The video antenna and both receiver antennas of a racing quadcopter need a support on top of its tail. The datum is the tail post's M3 screw, on the roof plate's top face; distances run forward.

- The tail screw is 10 mm long and also passes 1.5 mm of roof. It needs at least 5 mm in the post.
- Two spare M3 holes in the roof lie 29 mm forward, 10 mm to each side.
- The SMA connector passes the roof 21.5 mm forward, through a 6.5 mm hole. The antenna's base is up to 11 mm across and should be shielded from knocks.
- Two receiver wires, about 2 mm thick, come up from below, one on each side. The roof is 7.6 mm wide as far as 15.5 mm forward, then widens toward the spare holes.
- Light, weatherproof, good to 60 °C.
- 100 a year; no moulds.

A cup shields the antenna's base, and tubes hold the wires upright. Those shapes on one flat web print in PETG without supports, and PETG stands 60 °C.

The cup is 14 mm outside and 11.2 mm inside, 9 mm high, over a 1.8 mm floor with the 6.5 mm connector hole. It sits directly over the roof's hole, so the connector also locates the part.

The tubes have 2.5 mm bores and stand against the cup, 7.7 mm off the centre line. There they lie outside the roof's narrow part, so the wires come straight up from below. A 2 mm neck ties each to the cup.

A tab 2.6 mm thick runs to the tail screw and leaves it 5.9 mm of thread. Two ring lugs match the spare holes. With the tail screw alone the part could swing, so screws can be added there if it works loose.

The model, in build123d:

```python
"""Antenna holder. A cup on a thin web, with a ring lug at each front corner, a tube on each side and a tab to the tail standoff.

x runs aft, with the tail screw at x = 45.5; z = 0 is the roof plate's top face, and z runs up."""

from math import cos, radians, sin
from build123d import *

M3_CLEAR = 3.2
TAIL_X = 45.5
STACK = 20  # standard 20 x 20 flight board pattern
STACK_M3_X = 6.5  # the same square for M3: the standoffs take its front holes, the rear two are spare
POST_Y = STACK / 2
LUG_X = STACK_M3_X + STACK / 2
LUG_R = 3.7
CUP_X, CUP_D, CUP_BORE, CUP_H, CUP_RIM_R = 24, 14, 11.2, 9, 0.5
SMA_HOLE = 6.5  # passes an SMA antenna connector
SOCKET_D, SOCKET_BORE, SOCKET_H, SOCKET_RIM_R = 4.8, 2.5, 6.8, 0.4
SOCKET_REACH, SOCKET_ANGLE = 9.3, 56  # from the cup's axis
SOCKET_NECK = (1, 2, 6)  # the web that ties each tube to the cup
WEB_T, WEB_HALF, RING_LUG_T, TAB_T, TAB_R = 1.8, 9, 2.2, 2.6, 4.3


def polar(radius, angle, centre=(0, 0)):
    return centre[0] + radius * cos(radians(angle)), centre[1] + radius * sin(radians(angle))


ahead, standing = (Align.MIN, Align.CENTER), (Align.CENTER, Align.CENTER, Align.MIN)
lugs = ((LUG_X, POST_Y), (LUG_X, -POST_Y))
sockets = [Location((*polar(SOCKET_REACH, a, (CUP_X, 0)), 0), (0, 0, a)) for a in (SOCKET_ANGLE, -SOCKET_ANGLE)]
with BuildPart() as holder:
    with BuildSketch():  # web
        Polygon((LUG_X, WEB_HALF), (LUG_X, -WEB_HALF), (CUP_X, -CUP_D / 2), (CUP_X, CUP_D / 2), align=None)
    extrude(amount=WEB_T)
    with Locations(*lugs):
        Cylinder(LUG_R, RING_LUG_T, align=standing)
    with BuildSketch():  # tab
        with Locations((CUP_X, 0)):
            Rectangle(TAIL_X - CUP_X, 2 * TAB_R, align=ahead)
        with Locations((TAIL_X, 0)):
            Circle(TAB_R)
    extrude(amount=TAB_T)
    with Locations((CUP_X, 0)):
        Cylinder(CUP_D / 2, CUP_H, align=standing)
    with Locations((CUP_X, 0, CUP_H)):
        CounterBoreHole(SMA_HOLE / 2, CUP_BORE / 2, CUP_H - WEB_T)
    fillet(holder.faces().sort_by(Axis.Z)[-1].edges(), CUP_RIM_R)
    with Locations(*sockets):
        Cylinder(SOCKET_D / 2, SOCKET_H, align=standing)
        Hole(SOCKET_BORE / 2)
    fillet(holder.edges().filter_by_position(Axis.Z, SOCKET_H, SOCKET_H), SOCKET_RIM_R)
    with Locations(*sockets), Locations((-SOCKET_D / 2, 0)):
        Box(*SOCKET_NECK, align=standing)
    with Locations(*lugs, (TAIL_X, 0)):
        Hole(M3_CLEAR / 2)

result = holder.part
```
